Left half of a snow blade for a 600 g radio-controlled model. A mirrored half joins it on the centre plane. Datum: upper pivot axis at the centre plane; x ahead, y left, z up.

- Two arms hold it by eyes with 9.8 mm bores, 12.6 mm outside, from y 4.3 to 16.5. Their axes are at z 0 and z -19. The arms swing 41.5° and the blade stays upright.
- A cross tube on the upper arm comes within 7.8 mm of the upper axis, from behind.
- The floor is at z -36 with the arms down.
- The whole blade clears at least 140 mm and shouldn't spill snow at its ends.
- It pushes with up to 3.5 N, anywhere along its edge, and carries 50 g.
- Appearance counts: it should look like a piste groomer's blade.
- Down to -5 °C. 20 a year.

Splitting the blade at the centre plane gives each half a flat base to print on, with wing and studs rising from it. I use PLA for a stiff, clean surface.

The half reaches y 78.5 and its cutting edge y 77.7, so the pair clears 155 mm. From y 51.5 the blade curves 28° forward into a wing that holds the snow. The face is hollow, 45 mm high and 2 mm thick, with its bevelled edge at z -36.

A 3.5 N push at the wing's tip bends the blade most beside the pivot lug. Taken as a flat plate, 3.5 x 74.5 / 30 = 8.7 MPa. That pulls across the layers, the weak direction of a print, so hard knocks in the cold need a test.

Studs of 9.4 mm run in the eyes with 0.2 mm of play all round. The lug's radius of 6.8 mm clears the cross tube. Two 2.15 mm holes take glued dowels that line up the halves. A raised crest stands along the top.

CAD program (build123d, mm):

```python
"""Left blade."""

import math
from build123d import *

def polar(radius, angle):
    return radius * math.cos(math.radians(angle)), radius * math.sin(math.radians(angle))


def slope(angle):
    return math.tan(math.radians(angle))


LEAD = 0.4
DOWEL_HOLE = 2.15
PIVOT_GAP = 19
ARM_Y = 16.5
STUD_D = 9.4
LUG_Y = 4
LUG_R = 5.6
BLADE_DOWEL_L = 12
BLADE_FACE, BLADE_T, EDGE_R = [(14.7, -36), (9, -13), (11.7, 9.2)], 2, 0.4  # cutting edge, hollow, top
BLADE_HALF, WING_Y, WING_ANGLE, WING_R = 78.5, 57, 28, 22
WING_TIP_Z, WING_CORNER_R = -0.5, 7
CREST_X, CREST_T, CREST, CREST_FOOT = 6.7, 1.6, [(46, 2), (26, 11), (10, 13), (0, 13)], -7
BLADE_LUG_R, CRACK_Z = 6.8, 5
UP = (Align.CENTER, Align.CENTER, Align.MIN)
DOWN = (Align.CENTER, Align.CENTER, Align.MAX)
CUT = Mode.SUBTRACT


def bore(diameter, depth):
    """A hole down from the present locations, with its lead-in."""
    Cylinder(diameter / 2, depth, align=DOWN, mode=CUT)
    Cone(diameter / 2, diameter / 2 + LEAD, LEAD, align=DOWN, mode=CUT)


def stud(diameter, length):
    """A pin up from z = 0 with a chamfered end."""
    with BuildPart() as pin:
        Cylinder(diameter / 2, length, align=UP)
        chamfer(pin.edges().group_by(Axis.Z)[-1], LEAD)
    return pin.part


def blade_section():
    with BuildSketch(Plane.XZ) as section:
        with BuildLine():
            (edge_x, edge_z), (hollow_x, hollow_z), (top_x, top_z) = BLADE_FACE
            heel = (edge_x - BLADE_T - 0.6, edge_z + 0.9)  # the cutting edge is bevelled from behind
            ThreePointArc(*BLADE_FACE)
            Line((top_x, top_z), (top_x - BLADE_T, top_z))
            ThreePointArc((top_x - BLADE_T, top_z), (hollow_x - BLADE_T, hollow_z), heel)
            Polyline(heel, (edge_x - BLADE_T / 2, edge_z), (edge_x, edge_z))
        make_face()
        fillet(section.vertices().sort_by(Axis.X)[-1], EDGE_R)
    return section.sketch


side = 1

(_, edge_z), (hollow_x, _), (_, top_z) = BLADE_FACE
straight = WING_Y - WING_R * slope(WING_ANGLE / 2)
bend = Axis((hollow_x + WING_R, straight, 0), (0, 0, -1))
with BuildPart() as blade:
    root = blade_section().moved(Pos(0, straight, 0))
    extrude(root, straight, dir=(0, -1, 0))
    revolve(root, bend, WING_ANGLE)
    extrude(root.rotate(bend, WING_ANGLE), BLADE_HALF - WING_Y + 10, dir=polar(1, 90 - WING_ANGLE))
    with BuildSketch(Plane.YZ) as face:
        Polygon((0, edge_z - 1), (BLADE_HALF, edge_z - 1), (BLADE_HALF, WING_TIP_Z), (WING_Y, top_z - 0.1), (0, top_z - 0.1), align=None)
        fillet([v for v in face.vertices() if v.X > 1 and v.Y > edge_z], WING_CORNER_R)
        fillet(face.vertices().group_by(Axis.Y)[0].sort_by(Axis.X)[-1], 3)
    extrude(amount=BLADE_HALF, mode=Mode.INTERSECT)

    with BuildSketch(Plane.YZ.offset(CREST_X)) as crest:
        Polygon((0, CREST_FOOT), (CREST[0][0], CREST_FOOT), *CREST, align=None)
        fillet([v for v in crest.vertices() if v.X > 1 and v.Y > 0], WING_CORNER_R)
    extrude(amount=CREST_T)
    with BuildSketch(Plane.YZ.offset(CREST_X + CREST_T)):  # fills the crack between crest and blade
        add(crest.sketch_local)
        with Locations((0, CRACK_Z)):
            Rectangle(2 * BLADE_HALF, 4, mode=Mode.INTERSECT)
    extrude(amount=BLADE_T * 3 / 4)
    with BuildSketch(Plane.XZ):
        Circle(BLADE_LUG_R)
        with Locations((0, -PIVOT_GAP / 2)):
            SlotCenterToCenter(PIVOT_GAP, 2 * LUG_R, rotation=90)
        Polygon((0, BLADE_LUG_R), (0, -PIVOT_GAP - LUG_R), (hollow_x + 0.8, -PIVOT_GAP - 2 * LUG_R + 1), (hollow_x - 1, -PIVOT_GAP), (CREST_X + 1, CREST_FOOT), (CREST_X + 1, BLADE_LUG_R + 1), align=None)
    extrude(amount=-LUG_Y)
    with Locations([Pos(0, 0, z) * Rot(-90, 0, 0) for z in (0, -PIVOT_GAP)]):
        add(stud(STUD_D, ARM_Y))
    with Locations([Pos(0, 0, z) * Rot(90, 0, 0) for z in (0, -PIVOT_GAP)]):
        bore(DOWEL_HOLE, BLADE_DOWEL_L / 2 + 0.5)
    if side < 0:
        mirror(about=Plane.XZ, mode=Mode.REPLACE)

result = blade.part
```
